We need the top cover of a folding toy quadcopter, styled as a sports car: bonnet, wings and cabin. It keeps fingers off the electronics and takes the knocks when the 98 g craft lands on its roof.

Datum: floor z 0, nose -y, centreline x 0.
- It stands on the chassis at (±6, -33, 32.1) and (±8, 35, 34.6), where 1.6 mm holes come up from below.
- Front arms, tops at z 43.0, swing out between y -47 and -15.
- The nose grille's face ends at z 40.6; behind it a lip, 1.3 mm in from the outside, rises to z 41.7 inside the cover.
- The rear hinge plates at (±24, 39) have their tops at z 20.8; leads rise from them into the body and must be hidden.
- A power button, 10.4 x 5.6 mm, moves vertically at (0, -11).
- White lamps under the bonnet shine through clear lenses within x 14 to 26, y -65 to -45, and yellow lenses lie within x 17 to 26, y -53 to -33, on both sides.

Overall height may not pass z 58. Yearly need: 200,000.

The car shape is a free surface with bosses inside, and 200,000 a year justifies a mould, so this is injection moulded ABS with a 1 mm skin. The sides lean in by 2° so that the shell leaves the mould.

The rim follows what lies below. It is at z 40.7 over the grille, rises to 43.3 over the front arms for 0.3 mm of clearance, and drops to 35 at the waist. Fairings run down to the rear hinge plates and hide the leads. Their walls are 1.3 mm measured level, which is about 0.9 mm square to the face where they slope most.

Four bosses, 3.2 mm at the foot, take 1.4 mm tapping screws from below, so no screw shows on the car. Their 1.1 mm pilots are 5.8 mm deep. The button's slot is 10.8 x 6.0 mm, 0.2 mm clear all round. The lens windows and the louvres are cut straight up, so the mould halves meet in them and need no slides. A groove 0.5 mm wide and 0.25 mm deep draws the bonnet's seam, and a wall closes the scoop from below.

CAD program (build123d, mm):

```python
"""Canopy."""

import functools
import math
from build123d import *

WALL = 0.9  # of the chassis's deck, on which the front bosses stand
DRAFT = 1
RIB_DRAFT = 0.6
PLAY = 0.2  # between mouldings that move or slip together
SMALL_PILOT = 1.1
SMALL_BOSS = 3.2
FRONT_Z, REAR_Z = 31, 7
ARM_H = 12
SKIN, FAIRING_WALL = 1, 1.3  # the canopy's wall; on the fairings it is measured level
NOSE_RIM, ARCH_RIM, WAIST_RIM = 40.7, FRONT_Z + ARM_H + 0.3, 35
ARCH = (-47.8, -15)  # the canopy clears the front arms here
CANOPY_END = 48
PLAN = [(11, -71.8, 40), (26.5, -65, 10), (29.6, -57.5, 14), (30.7, -44, 30), (30.4, -30, 12), (18.6, -15.5, 8), (17.1, -4, 30),
        (17.1, CANOPY_END, 6)]
PLAN_DRAFT = 2
BONNET_X = (0, 7, 13, 17, 21, 25, 28, 32)
BONNET = [  # y, and the height of bonnet, wings and haunches at each BONNET_X
    (-74, 41.8, 41.6, 41.6, 42.2, 42.2, 41.2, 39.6, 36),
    (-70, 43.9, 43.6, 43.4, 44.2, 44.4, 43.4, 41.8, 38),
    (-63, 45.8, 45.6, 45.2, 46.4, 47.0, 46.2, 44.5, 40.4),
    (-55, 47.6, 47.4, 47.2, 48.4, 49.4, 48.7, 46.4, 41.6),
    (-47, 49.4, 49.2, 48.6, 49.4, 51.0, 50.5, 47.8, 42.2),
    (-39, 50.2, 50.0, 49.3, 49.8, 51.4, 50.9, 48.2, 42.6),
    (-31, 50.0, 49.8, 49.0, 49.0, 50.4, 49.7, 47.2, 42.0),
    (-23, 49.0, 48.8, 48.0, 47.4, 47.8, 46.2, 43.8, 39),
    (-14, 47.5, 47.3, 46.4, 45.4, 43.8, 41.2, 38.5, 34),
    (0, 46.0, 45.8, 44.9, 43.2, 40.4, 37, 34, 30),
    (18, 44.5, 44.4, 43.8, 41.6, 38.2, 34.5, 31.5, 27.5),
    (35, 43.0, 42.9, 42.4, 39.4, 35.8, 32.5, 29.5, 25.5),
    (43, 40.0, 39.9, 39.5, 37.6, 34.8, 31.5, 28.5, 24.5),
    (51, 36.4, 36.3, 36.1, 35.4, 33.5, 30.5, 27.5, 23.5),
]
CABIN_X = (0, 5, 9, 12, 14, 15.8)
CABIN = [
    (-46, 47.0, 46.7, 45.9, 44.8, 43.6, 42),
    (-38, 50.9, 50.6, 49.7, 48.4, 46.9, 44.6),
    (-30, 52.5, 52.3, 51.6, 50.4, 48.9, 46.4),
    (-21, 52.9, 52.6, 51.7, 50.3, 48.4, 45.4),
    (-10, 51.7, 51.3, 50.3, 48.4, 46.2, 43.2),
    (5, 49.2, 48.9, 47.9, 45.8, 43.6, 40.6),
    (20, 46.5, 46.3, 45.5, 43.7, 41.6, 38.6),
    (31, 44.2, 44.0, 43.4, 41.9, 39.9, 37.1),
    (39, 40.0, 39.8, 39.2, 38.2, 36.8, 34.6),
]
SEAM = [(9.8, -67.8, 5), (12.6, -57, 10), (16.2, -48, 8), (16.8, -33, 0)]  # round the bonnet
SEAM_W, SEAM_DEPTH = 0.5, 0.25
SCOOP = [(8, -55, 1.5), (11, -49.8, 0.6)]
SCOOP_FLOOR = (47.6, 48.0)  # at its front and rear
ROOF, ROOF_DEPTH = [(6.4, -15, 3), (7.6, 27, 1.5)], 0.2  # the sunk panel round the button and behind it
LAMP = [(14.3, -64.9, 0.3), (23, -61.9, 2), (25.7, -56, 5), (25.5, -45.9, 0.5), (19.4, -53.8, 5)]
INDICATOR = [(17.9, -52.4, 0.4), (25.1, -44, 2), (24, -33, 1.2), (20.8, -33.6, 1.2)]
BUTTON_Y, BUTTON = -11, (10.4, 5.6)
EAR_Z, EAR_T = REAR_Z + ARM_H + PLAY, 1.6  # the plate that carries a rear arm's trunnion
FAIRING = [  # over each rear hinge: height, and the outline there
    (EAR_Z + EAR_T, [(10, 27.5), (23.5, 31.5), (29, 36), (28.8, 42.5), (25.8, 51), (10, 51)]),
    (27.5, [(10, 29), (20, 32.4), (23.4, 36), (23, 41), (19.4, 47.5), (10, 49)]),
    (37, [(10, 33.5), (14, 35), (15.8, 37), (15.6, 40.5), (14, 43.5), (10, 45)]),
]
SKIRT = (29.3, 43)  # the canopy's wall comes down behind each fairing
LOUVRES = [((17.9, 35.6), (21.2, 37.2)), ((18.2, 33.4), (22.8, 35.6))]
DECK_Z = 31.2
DECK_TOP = DECK_Z + WALL
WAIST = 16  # half the width of the body beside the battery
LONG_SCREW = (6, -33)
TAIL_SCREW = (8, 35)
FLIGHT_Z = 34.6


def tan(degrees):
    return math.tan(math.radians(degrees))


def outline(corners):
    """A closed wire through corners (x, y) or (x, y, radius)."""
    spots = [Vector(c[0], c[1]) for c in corners]
    ends, edges = [], []
    for k, corner in enumerate(corners):
        at, radius = spots[k], corner[2] if len(corner) > 2 else 0
        back, on = (spots[k - 1] - at).normalized(), (spots[(k + 1) % len(spots)] - at).normalized()
        half = math.acos(max(-1, min(1, back.dot(on)))) / 2
        reach = radius / math.tan(half)
        ends.append((at + back * reach, at + (back + on).normalized() * (radius / math.sin(half) - radius) if radius else None,
                     at + on * reach))
    for k, (start, middle, end) in enumerate(ends):
        if (start - ends[k - 1][2]).length > 1e-6:
            edges.append(Edge.make_line(ends[k - 1][2], start))
        if middle is not None:
            edges.append(Edge.make_three_point_arc(start, middle, end))
    return Wire(edges)


def flipped(corners, x=1, y=1):
    return [(c[0] * x, c[1] * y, *c[2:]) for c in corners]


def both(half):
    """The corners of an outline that is symmetric about x = 0."""
    return [*half, *flipped(half, -1)[::-1]]


def rect(x0, x1, y0, y1, radius=0):
    return [(x0, y0, radius), (x1, y0, radius), (x1, y1, radius), (x0, y1, radius)]


def stroke(a, b, width):
    """A slot with round ends from a to b."""
    way = Vector(b[0] - a[0], b[1] - a[1]).normalized() * (width / 2)
    return [(p[0] + s * way.X - t * way.Y, p[1] + s * way.Y + t * way.X, width / 2)
            for p, s, t in ((a, -1, -1), (b, 1, -1), (b, 1, 1), (a, -1, 1))]


def prism(shape, z0, z1, draft=DRAFT, inset=0):
    """An outline, true at z0 and moved in by inset, drawn to z1; it narrows on the way by its draft."""
    wire = shape if isinstance(shape, Wire) else outline(shape)
    if inset:
        wire = wire.offset_2d(-inset, kind=Kind.INTERSECTION)
    way = Vector(0, 0, z1 - z0)
    solid = Solid.extrude(Face(wire).translate((0, 0, z0)), way)
    if draft:
        sides = [f for f in solid.faces() if abs(f.normal_at().Z) < 0.5]
        solid = solid.draft(sides, Plane((0, 0, z0), z_dir=way.normalized()), draft)
    return solid


def peg(x, y, z0, z1, d, draft=DRAFT, tip=None):
    """A round boss or hole of diameter d at z0, drawn to z1."""
    tip = d - 2 * abs(z1 - z0) * tan(draft) if tip is None else tip
    at = Plane((x, y, z0), z_dir=(0, 0, z1 - z0))
    return Solid.make_cylinder(d / 2, abs(z1 - z0), at) if tip == d else Solid.make_cone(d / 2, tip / 2, abs(z1 - z0), at)


def mouth(x, y, z, d, way, size=0.3):
    """The lead-in of a bore that is entered at z and runs along way."""
    return peg(x, y, z, z + way * (size + 0.1), d + 2 * size, tip=d - 0.2)


def across(profile, x0, x1):
    """A side profile (y, z), drawn across the body."""
    return Plane.YZ * prism(profile, x0, x1, 0)


def pair(*solids):
    """Features of the left side with their images on the right."""
    return [*solids, *(s.mirror(Plane.YZ) for s in solids)]


def between(rows, at):
    """The row at a place between the given ones, on curves that pass through them and never overshoot."""
    k = max(0, min(sum(r[0] <= at for r in rows) - 1, len(rows) - 2))
    rate = lambda i: [(b - a) / (rows[i + 1][0] - rows[i][0]) for a, b in zip(rows[i], rows[i + 1])]
    slope = lambda i: [2 * p * q / (p + q) if p * q > 0 else 0 for p, q in zip(rate(max(i - 1, 0)), rate(min(i, len(rows) - 2)))]
    h = rows[k + 1][0] - rows[k][0]
    t = (at - rows[k][0]) / h
    return [at, *((1 + 2 * t) * (1 - t) ** 2 * a + t * (1 - t) ** 2 * h * p + t * t * (3 - 2 * t) * b + t * t * (t - 1) * h * q
                  for a, b, p, q in list(zip(rows[k], rows[k + 1], slope(k), slope(k + 1)))[1:])]


def steps(first, last, count):
    return [first + (last - first) * k / (count - 1) for k in range(count)]


def moved_in(corners, depth):
    """The sharp corners of an anticlockwise outline, moved in by depth."""
    spots, out = [Vector(c[0], c[1]) for c in corners], []
    for k, at in enumerate(spots):
        a, b = ((q - p).normalized().rotate(Axis.Z, 90) for p, q in ((spots[k - 1], at), (at, spots[(k + 1) % len(spots)])))
        out.append(tuple(at + (a + b) * (depth / (1 + a.dot(b))))[:2])
    return out


def box(x0, x1, y0, y1, z0, z1):
    return prism(rect(x0, x1, y0, y1), z0, z1, 0)


@functools.cache
def panel(name, depth=0):
    """All that lies under the bonnet's or the cabin's skin, or under a face depth below it."""
    stations, rows, count, floor = {"bonnet": (BONNET_X, BONNET, 27, 15), "cabin": (CABIN_X, CABIN, 18, 28)}[name]
    height = lambda x, y: between([(-stations[1], (r := between(rows, y))[2]), *zip(stations, r[1:])], abs(x))[1]
    slant = lambda x, y: math.hypot(1, (height(x + 1, y) - height(x - 1, y)) / 2, (height(x, y + 1) - height(x, y - 1)) / 2)
    sunk = lambda x, y: height(x, y) - depth * slant(x, y)
    wires = []
    for y in steps(rows[0][0], rows[-1][0], count):
        top = [Vector(x, y, sunk(x, y)) for x in steps(-stations[-1], stations[-1], 23 if name == "bonnet" else 15)]
        below = [top[-1], Vector(top[-1].X, y, floor), Vector(top[0].X, y, floor), top[0]]
        wires.append(Wire([Edge.make_spline(top, parameters=list(range(len(top)))),
                           *(Edge.make_line(a, b) for a, b in zip(below, below[1:]))]))
    return Solid.make_loft(wires)


def plan(z0, z1, inset=0):
    """The body's outline between two heights; it is true at the waist's rim."""
    return prism(both(PLAN), z0, z1, PLAN_DRAFT, inset + (z0 - WAIST_RIM) * tan(PLAN_DRAFT))


def hull(depth=0):
    """The canopy's outer body, or what lies a depth inside it."""
    return (panel("bonnet", depth) + panel("cabin", depth)) & plan(WAIST_RIM - 2 * depth, 56, depth)


def fairing(depth=0):
    """The fairing over the left rear hinge, or what lies a depth inside it."""
    wires = [outline([(*c, 1.5 - depth / 2 if 0 < k < 5 else 0) for k, c in enumerate(moved_in(corners, depth))]).translate((0, 0, z))
             for z, corners in FAIRING]
    return Solid.make_loft(wires, ruled=True)


def under_arches():
    """All below the canopy's rim ahead of the waist."""
    return across([(-90, 0), (-90, NOSE_RIM), (ARCH[0] - 0.2, NOSE_RIM), (ARCH[0], ARCH_RIM), (ARCH[1], ARCH_RIM),
                   (ARCH[1] + 0.5, WAIST_RIM - 1), (ARCH[1] + 0.5, 0)], -60, 60)


def waist(inset=0):
    """The body's outline from the fairings' lower edge up to the canopy's rim."""
    return plan(FAIRING[0][0], WAIST_RIM, inset)


def canopy_bosses():
    return [(s * x, y, z) for (x, y), z in ((LONG_SCREW, DECK_TOP), (TAIL_SCREW, FLIGHT_Z)) for s in (1, -1)]


def louvres():
    return pair(*(prism(stroke(a, b, 1), FAIRING[0][0] + 2, WAIST_RIM - 0.3, -DRAFT) & box(WAIST + 1.3, 40, 0, 60, 0, 60)
                  for a, b in LOUVRES))


def scoop():
    front, rear = SCOOP[0][1], SCOOP[1][1]
    rise = (SCOOP_FLOOR[1] - SCOOP_FLOOR[0]) / (rear - front)
    return prism(both(SCOOP), 45, 52,
                 0) & across([(front - 3, SCOOP_FLOOR[0] - 3 * rise), (rear + 3, SCOOP_FLOOR[1] + 3 * rise), (rear + 3, 52),
                              (front - 3, 52)], -20, 20)


def under_scoop():
    """The wall under the bonnet's scoop."""
    (_, front, _), (half, rear, _) = SCOOP
    low, high = SCOOP_FLOOR
    return across([(front, low - 0.9), (front + 0.6, low - 1.2), (rear + 1, high - 1.05), (rear + 2.2, high + 0.1), (rear, high),
                   (front + 1, low - 0.3)], -half - 0.6, half + 0.6)


seam = prism(both(SEAM), 40, 55, 0, -SEAM_W / 2) - prism(both(SEAM), 40, 55, 0, SEAM_W / 2) - box(-30, 30, SEAM[-1][1] - 1, 0, 0, 60)
with BuildPart() as canopy:
    add(hull())
    add(under_arches(), mode=Mode.SUBTRACT)
    add((waist() - waist(1)) & prism(rect(-30, 30, *SKIRT), WAIST_RIM, FAIRING[0][0], RIB_DRAFT))
    add(pair((fairing() & prism(rect(WAIST + 0.2, 40, 0, 60), WAIST_RIM + 2, 0, RIB_DRAFT)) - waist()))
    add(hull(SKIN), mode=Mode.SUBTRACT)
    add(under_scoop())
    add(pair(fairing(FAIRING_WALL) & box(WAIST - 2, 40, 0, 60, 0, WAIST_RIM + 1)), mode=Mode.SUBTRACT)
    # Screw bosses
    add([peg(x, y, z, 54, SMALL_BOSS, -RIB_DRAFT) & panel("cabin" if y < 0 else "bonnet", SKIN / 2) for x, y, z in canopy_bosses()])
    add([peg(x, y, z, z + 5.8, SMALL_PILOT, 0) for x, y, z in canopy_bosses()], mode=Mode.SUBTRACT)
    add([mouth(x, y, z, SMALL_PILOT, 1, 0.15) for x, y, z in canopy_bosses()], mode=Mode.SUBTRACT)
    add([seam - panel("bonnet", SEAM_DEPTH), prism(both(ROOF), 40, 55, 0) - panel("cabin", ROOF_DEPTH), scoop()], mode=Mode.SUBTRACT)
    add([*pair(prism(LAMP, 42, 55, 0), prism(INDICATOR, 44, 55, 0)), *louvres()], mode=Mode.SUBTRACT)
    with BuildSketch(Plane.XY.offset(45)):
        with Locations((0, BUTTON_Y)):
            SlotOverall(*(v + 2 * PLAY for v in BUTTON))
    extrude(amount=10, mode=Mode.SUBTRACT)

result = canopy.part
```
